A 34 kg drone rests on two cross bars, and its skids must neither roll off sideways nor creep along. Each skid foot on the right, as one faces the drone's nose, needs a seat.

- The foot is a rubber cylinder, 40 mm in diameter, running across the bar. It has a waist of 33 mm diameter, 5.4 mm wide, centred over the bar.
- The drone parks 4 degrees nose down, so the foot's axis slopes by that much.
- The bar is 40 mm wide with a flat top. It ends 26 mm outboard of the foot's axis and runs on inboard.
- Two people lower the drone from above, without looking closely.
- Load: up to 500 N on one seat.
- The foot must come free when the drone lifts straight up.
- Outdoors, 50 a year.

The seat has to locate the foot and still let it go upward, so it stays shallow. A 10 mm block has a round groove 5 mm deep, which is 26 mm wide at the top and centres the foot as it comes down.

Across the groove I leave a rib, 4 mm wide and 3 mm high, that enters the foot's waist. It stops the drone from creeping along its skids, with 0.7 mm of play on each side. Nothing guides the foot lengthwise: set down further off than that, it stands on the rib, about 3 mm high, and the two people must shift the drone along until every foot drops in. Lowered without looking closely, it will seldom come within 0.7 mm, so as drawn the seat misses that need. The rib's flanks must slope, from 4 mm wide at the bottom to 1 mm at the crest. It then catches the waist from (5.4 - 1) / 2 = 2.2 mm off, and from further away the two people slide the drone along the grooves and feel the feet drop in.

The groove slopes by 4 degrees to match the parked foot; a level one would carry it on one edge. About 4 mm of material is left under the low end.

Both M6 bolts are inboard, 27 and 45 mm from the foot's axis, because only 26 mm of bar remains outboard. At 27 mm the bolt's head just clears the 20 mm radius of the foot.

A tilted groove with a rib is awkward to mill, so I print it in PA12.

The model, in build123d:

```python
"""Right saddle. Origin on top of the bar, under the foot's axis at its waist; +x points outboard, and the drone's nose lies toward -y."""

import math
from build123d import *

BAR_HALF = 366
BAR_PITCH = 500
RUNNER = 32
DECK_T = 3
SADDLE_FLOOR, SADDLE_H, SADDLE_BOLTS = 5, 10, (27, 45)  # its bolts lie inboard of the foot
HUB_GAP = 22
PLATE_T = 2.5
PLATE_Z = HUB_GAP + PLATE_T
ROOT_R = 200
LEG_AT = ROOT_R / math.sqrt(2)
LEG_SPLAY = 21
LEG_FLANGE_T = 8
SKID_Z = -550
FOOT_D = 40
LEG_TOP = -PLATE_Z - LEG_FLANGE_T
LEG_REACH = (LEG_TOP - SKID_Z) / math.cos(math.radians(LEG_SPLAY))
SKID_X = LEG_AT + LEG_REACH * math.sin(math.radians(LEG_SPLAY))
FOOT_WAIST = 33
NOSE_DOWN = math.degrees(math.atan((RUNNER + DECK_T) / BAR_PITCH))  # the rear bar lies 35 mm higher than the front one, 500 mm behind it
X, Y, Z = Vector(1, 0, 0), Vector(0, 1, 0), Vector(0, 0, 1)
CUT = Mode.SUBTRACT


def across(axis, at=0):
    """The sketch plane across an axis. Its coordinates are (y, z) for X, (x, z) for Y and (x, y) for Z."""
    return {"X": Plane.YZ.offset(at), "Y": Plane.XZ.offset(-at), "Z": Plane.XY.offset(at)}[axis]


def push(sketch, axis, span, mode=Mode.ADD):
    extrude(sketch, amount=span[1] - span[0], dir={"X": X, "Y": Y, "Z": Z}[axis], mode=mode)


def both(half):
    return -half, half


def prism(axis, corners, span, radius=0, mode=Mode.ADD):
    """An outline pushed along an axis. A corner's third number is its own radius."""
    with BuildSketch(across(axis, span[0])) as outline:
        Polygon(*[c[:2] for c in corners], align=None)
        for c in corners:
            if r := c[2] if len(c) > 2 else radius:
                fillet(outline.vertices().sort_by_distance((*c[:2], 0))[0], r)
    push(outline.sketch, axis, span, mode)


def pad(axis, us, vs, span, radius=0, mode=Mode.ADD):
    prism(axis, [(us[0], vs[0]), (us[1], vs[0]), (us[1], vs[1]), (us[0], vs[1])], span, radius, mode)


def rounds(axis, centres, d, span, mode=Mode.ADD):
    with BuildSketch(across(axis, span[0])) as circles:
        with Locations(*centres):
            Circle(d / 2)
    push(circles.sketch, axis, span, mode)


def holes(axis, centres, d, span):
    rounds(axis, centres, d, span, CUT)


side = 1

with BuildPart() as saddle:
    pad("Z", (-SADDLE_BOLTS[1] - 9, BAR_HALF - SKID_X), both(15), (0, SADDLE_H), 5)
    with Locations(Location((0, 0, SADDLE_FLOOR + FOOT_D / 2), (90 + NOSE_DOWN, 0, 0))):
        Cylinder(FOOT_WAIST / 2 + 0.5, 60, mode=CUT)
        with Locations(*[(0, 0, z) for z in both(17)]):
            Cylinder(FOOT_D / 2, 30, mode=CUT)  # leaves a rib for the foot's waist
    holes("Z", [(-x, 0) for x in SADDLE_BOLTS], 6.6, (0, SADDLE_H))
    if side < 0:
        mirror(about=Plane.YZ, mode=Mode.REPLACE)

result = saddle.part
```
